A robot arm stands on a vehicle's deck and needs a support that holds its foot 79 mm above the deck. Datum is the arm's axis on the deck's top, angles from x. The foot is 190 mm across, open in the middle to 120 mm, with M8 screws at 45°, 135°, 225° and 315° that reach 18 mm down, and two 8 mm dowels at 90° and 270°, all on a 170 mm circle. From below, M8 screws come through the deck at 20°, 110°, 200° and 290° on the same circle and reach 18 mm up. The arm's supply connector enters at 0°, 30 mm above the deck; it has an M20 × 1.5 thread 16 mm long and a 25 mm hexagon, and its leads go on up the middle. The arm can lean on the support with 330 Nm. Yearly need: 30.

A plain ring answers both bolt circles and leaves the middle free for the leads. It is turned from thick 6061-T6 tube, 200 mm outside and 140 mm bore, so the 170 mm circle runs down the middle of a 30 mm wall.

The worst screw sees at most 330 / (2 × 0.085) = 1.9 kN, which is light for M8. All eight threads are 20 mm deep, 2 mm more than the screws reach, and sit directly in the aluminium. Three holes reamed to 7.97 mm and 10 mm deep hold 8 mm dowels by a press fit. The dowels at 90° and 270° set the arm's angle, but alone they leave two choices: the foot also fits half a turn round, and the arm would then swing to the side opposite to the one it is sent to. A third dowel at 0° on the same circle lets the foot go on one way only. The foot's designer is asked for a 9 mm through hole there, 1 mm wider than the dowel, so that it doesn't fight the other two.

The connector needs a flat face on a round wall. A 30 mm spotface, 3 mm deep, clears the corners of its hexagon (29 mm), and the M20 thread goes through to the bore for the leads. Both ends have 1 mm chamfers.

The part in FreeCAD (millimetres):

```python
"""Riser."""

import math
import FreeCAD as App
import Part
from FreeCAD import Vector

DECK_Z = 362
DECK_T = 12
DECK_TOP = DECK_Z + DECK_T
ARM_Z = 453
FOOT_BOLTS_R = 85
RISER_R, RISER_BORE = 100, 70
PITCH = {2.5: 0.45, 3: 0.5, 4: 0.7, 5: 0.8, 6: 1, 8: 1.25, 10: 1.5}
UP = Vector(0, 0, 1)
DOWN = Vector(0, 0, -1)


def polar(r, angle, z=0):
    return Vector(r * math.cos(math.radians(angle)), r * math.sin(math.radians(angle)), z)


def spaced(n, first=None):
    return [(180 / n if first is None else first) + 360 * k / n for k in range(n)]


def drill_size(d, depth, kind):
    """Diameter and depth of what is drilled before a hole is tapped or reamed."""
    if kind == "tap":
        under, past = PITCH[d], 3 * PITCH[d]
    else:
        under, past = 0.2 if d < 13 else 0.5, 1
    return round(d - under + 0.001, 1), depth + past


def bore(at, along, d, depth, kind):
    drill, deep = drill_size(d, depth, kind)
    hole = Part.makeCylinder(d / 2, depth, at, along)
    drilled = Part.makeCylinder(drill / 2, deep - depth, at + along * depth, along)
    tip = Part.makeCone(drill / 2, 0, 0.3 * drill, at + along * deep, along)
    return hole.fuse([drilled, tip])


FOOT_BOLTS, FOOT_DOWELS = spaced(4), (0, 90, 270)  # the dowel at 0 lets the foot go on one way only
RISER_SCREWS = [polar(FOOT_BOLTS_R, a) for a in spaced(4, 20)]
RISER_H, SOCKET_ANGLE, SOCKET_Z = ARM_Z - DECK_TOP, 0, 30


def riser():
    ring = Part.makeCylinder(RISER_R, RISER_H).cut(Part.makeCylinder(RISER_BORE, RISER_H))
    ring = ring.makeChamfer(1, [e for e in ring.Edges if isinstance(e.Curve, Part.Circle)])

    holes = [bore(polar(FOOT_BOLTS_R, a, RISER_H), DOWN, 8, 20, "tap") for a in FOOT_BOLTS]
    holes += [bore(polar(FOOT_BOLTS_R, a, RISER_H), DOWN, 7.97, 10, "ream") for a in FOOT_DOWELS]
    holes += [bore(p, UP, 8, 20, "tap") for p in RISER_SCREWS]

    # the socket's tools start 1 mm outside the riser
    mouth, inward = polar(RISER_R + 1, SOCKET_ANGLE, SOCKET_Z), polar(-1, SOCKET_ANGLE)
    seat = Part.makeCylinder(30 / 2, 3 + 1, mouth, inward)
    socket = Part.makeCylinder(20 / 2, RISER_R - RISER_BORE + 2, mouth, inward)

    return ring.cut(holes).cut(seat).cut(socket)


result = riser()
Part.show(result)
```
